This is the coloured back of a beetle toy, the last piece to go on at the end of the line. It gives the toy its looks and covers the circuit board.

Coordinates in mm from the floor under the crank axis: x to the tail, y right, z up.

- Sits on a deck at z 21.7 with seven six-sided holes, 1.2 across flats and 2.5 deep: (-19.4, 0), (-15, ±6.2), (-1, ±11.05), (13.6, ±10.85).
- Clears posts that rise to z 28.4 at (-7.75, ±10.25) and (4.5, ±10.75).
- Lets sound through to a microphone at (15.6, 0), top at z 27.2.
- Clears legs and links that rise to z 24.7, outside y ±13.
- Stays below z 33 and within y ±30.
- Reads as a beetle: head, wing cases, a nose that curls down.
- Pushed on by hand or a simple press; no glue, no screws, no side slides.
- 300,000 a year.

A colour piece that goes on last needs a fastening that one push completes. Seven round pegs, 1.3 mm thick and 2.2 long, crush into the 1.2 mm six-sided holes.

The back is a 1.2 mm dome of glossy ABS, 33.4 mm wide, arched across at a radius of 73 mm. Its top is at z 31.4, which leaves about 0.2 mm over the front posts at their nearest corner. Flaps drop from the dome to the deck, each with a post that ends in a peg. The four under the wing cases stop 1.1 mm above the deck and stand on round 2 mm feet.

All slots run straight through along z, and the flaps have 0.6° of draft, so the mould opens in one direction. The 1 mm centre slot divides the wing cases and passes right over the microphone. The other slots, the notches and the jaws draw the beetle. The nose is a separate curve that leaves the back smoothly and curls down in front.

CAD program (build123d, mm):

```python
"""Shell."""

from functools import cache
from build123d import *

SHELL_R, SHELL_T, SHELL_EDGE, SHELL_CORNER = 73, 1.2, 0.2, 0.35  # SHELL_R: the arch across the back
CROWN_Z = 31.4
BACK = [(-32, 23.5), (-14.5, 30.2), (3, 37.9), (20.5, 26.1), (38, 25.8)]  # control points of the top along the centre line
SLOT_W = 1
NOSE_ROOT_X, NOSE_ROOT_Y, NOSE_TIP_Y = -18.2, 2.25, 1.4
NOSE_TOP = [(-20, 27.7), (-21.5, 26.3), (-22.6, 24.5), (-23.7, 22.6)]
NOSE_UNDER = [(-19.4, 26.7), (-20.6, 25.6), (-21.6, 24), (-22.7, 22.1)]
JAW = [(NOSE_ROOT_X, NOSE_ROOT_Y + SLOT_W), (-22.5, 3.4), (-22.5, 5)]
CHEEK = (-21, 6.6)
NOTCH = [(-18.9, 8), (-17.1, 6.45), (-14, 8.05), (-15.4, 10.1)]
HEAD_SIDE, HEAD_CORNER = (-11.5, 12), (-7.4, 13.2)
SHOULDER_SLOT = [(-7, 5.8), (-2.3, 7), (2.5, 8.9), (2.1, 9.85), (-2, 8.15), (-5.9, 7.1)]
WING = [(-5.7, 16.4), (0, 16.7), (6, 16.1), (13, 14.2), (20, 11), (26, 7.4), (29.2, 4.3), (30.8, 0)]
WING_SLOTS = [((8.4, 10.7), 35), ((21, 5.8), 20)]  # inner end, direction
CENTRE_SLOT_X = 0
FLAP_T, FLAP_POST_D, FLAP_SET = 1.1, 1.6, 1.15  # the post and its peg stand FLAP_SET behind the flap's face
FLAP_LIFT, FLAP_FOOT_D = 1.1, 2  # the flaps under the wing cases end above the deck, on round feet
SHELL_PEG_D = 1.3
SHELL_PEG_L = 2.2
SIDE_FLAPS = [(-15, 6.2, 117, 3.4, 15.2), (-1, 11.05, 90, 2.8, 19.2), (13.6, 10.85, 90, 2.6, 15.2)]
NOSE_FLAP, NOSE_FLAP_TOP = (-19.4, 0, 180, 2.2), 27.3
RIB_DRAFT = 0.6
DECK_Z = 21.7
ON_BASE = (Align.CENTER, Align.CENTER, Align.MIN)
HANGING = (Align.CENTER, Align.CENTER, Align.MAX)


def both_sides(half):
    """A closed outline from its right half."""
    return [*half, *[(x, -y) for x, y in reversed(half) if y]]


def level(z):
    return Plane.XY.offset(z)


def flap_places():
    """Each side flap's place (its x points outward), its width, and the height at which the body's socket under it ends, unused here."""
    return [(Location((x, s * y), s * way), width, end) for x, y, way, width, end in SIDE_FLAPS for s in (1, -1)]


SHELL_AXIS = Axis((0, 0, CROWN_Z - SHELL_R), (1, 0, 0))


def swept_across(section):
    """A section on the centre plane, turned to both sides about the shell's long axis."""
    with BuildPart() as band:
        revolve(section.rotate(SHELL_AXIS, -20), SHELL_AXIS, 40)
    return band.part


def back_line(depth):
    return Edge.make_bezier(*[Vector(x, z - depth) for x, z in BACK])


def nose_line(points, depth):
    """The nose's top or underside, which leaves the back smoothly."""
    root = back_line(depth).find_intersection_points(Axis((NOSE_ROOT_X, 0, 0), (0, 1, 0)))[0]
    tangents = [-back_line(depth).tangent_at(root), Vector(points[-1]) - points[-2]]
    return Edge.make_spline([root, *map(Vector, points)], tangents)


def between(upper, lower):
    """The section on the centre plane between two lines."""
    with BuildSketch(Plane.XZ) as section:
        with BuildLine():
            add([upper, lower])
            for end in (0, 1):
                Line(upper @ end, lower @ end)
        make_face()
    return section.sketch


def dome(top, bottom):
    """The layer of the shell's dome between two depths."""
    return swept_across(between(back_line(top), back_line(bottom)))


def shell_plan():
    with BuildSketch() as plan:
        with BuildLine():
            root = (NOSE_ROOT_X, NOSE_ROOT_Y)
            Polyline((WING[-1][0], 0), (NOSE_ROOT_X, 0), root)
            ThreePointArc(root, (NOSE_ROOT_X + SLOT_W / 2, NOSE_ROOT_Y + SLOT_W / 2), JAW[0])
            Polyline(*JAW)
            ThreePointArc(JAW[-1], CHEEK, NOTCH[0])
            Polyline(*NOTCH)
            ThreePointArc(NOTCH[-1], HEAD_SIDE, HEAD_CORNER)
            Line(HEAD_CORNER, SHOULDER_SLOT[0])
            ThreePointArc(*SHOULDER_SLOT[:3])
            Line(*SHOULDER_SLOT[2:4])
            ThreePointArc(*SHOULDER_SLOT[3:])
            Line(SHOULDER_SLOT[-1], WING[0])
            Spline(*WING)
        make_face()
        for end, way in WING_SLOTS:
            with Locations(Location(end, way)):
                Rectangle(10, SLOT_W, align=(Align.MIN, Align.CENTER), mode=Mode.SUBTRACT)
        mirror(about=Plane.XZ)
        with Locations((CENTRE_SLOT_X, 0)):
            Rectangle(40, SLOT_W, align=(Align.MIN, Align.CENTER), mode=Mode.SUBTRACT)
        fillet([v for v in plan.vertices() if abs(v.X - NOSE_ROOT_X) > 0.01], SHELL_CORNER)
    return plan.sketch


def flap(place, width, footed=False):
    """A flap with its post and peg, from above the shell down into the deck."""
    lift, post = (FLAP_LIFT, FLAP_FOOT_D) if footed else (0, FLAP_POST_D)
    with BuildPart() as leg:
        with BuildSketch(level(CROWN_Z)):
            with Locations(place * Pos(FLAP_SET - FLAP_T / 2, 0)):
                Rectangle(FLAP_T + 0.1, width + 0.1)
        extrude(amount=DECK_Z + lift - CROWN_Z, taper=RIB_DRAFT)
        with Locations(Pos(0, 0, DECK_Z) * place):
            Cone(post / 2, post / 2 + 0.09, CROWN_Z - DECK_Z, align=ON_BASE)
            Cylinder(SHELL_PEG_D / 2, SHELL_PEG_L, align=HANGING)
        chamfer(leg.edges().group_by(Axis.Z)[0], 0.2)
    return leg.part


def top_rim(part):
    """The edges round the top of the dome or the nose, without the one at which they meet."""
    top = part.faces().filter_by(GeomType.REVOLUTION).sort_by(SortBy.AREA)[-2:].sort_by(Axis.Z)[-1]
    return [edge for edge in top.edges() if abs(edge.center().X - NOSE_ROOT_X) > 0.01]


def nose():
    with BuildPart() as tongue:
        add(swept_across(between(nose_line(NOSE_TOP, 0), nose_line(NOSE_UNDER, SHELL_T))))
        with BuildSketch():
            Polygon(*both_sides([(NOSE_TOP[-1][0] - 0.3, NOSE_TIP_Y), (NOSE_ROOT_X, NOSE_ROOT_Y)]), align=None)
        extrude(amount=CROWN_Z, mode=Mode.INTERSECT)
        fillet(top_rim(tongue), SHELL_EDGE)
    return tongue.part


@cache
def make_shell():
    with BuildPart() as shell:
        extrude(shell_plan(), amount=CROWN_Z + 1)
        add(dome(0, SHELL_T), mode=Mode.INTERSECT)
        fillet(top_rim(shell), SHELL_EDGE)
        add(nose())
        below = dome(SHELL_T / 2, 15)
        for place, width, _ in flap_places():
            add(flap(place, width, footed=place.position.X > WING[0][0]) & below)
        x, y, way, width = NOSE_FLAP
        under_nose = Plane((x, 0, NOSE_FLAP_TOP), z_dir=(-1, 0, 1.5))
        add(flap(Location((x, y), way), width).split(under_nose, Keep.BOTTOM))
    return shell.part


result = make_shell()
```
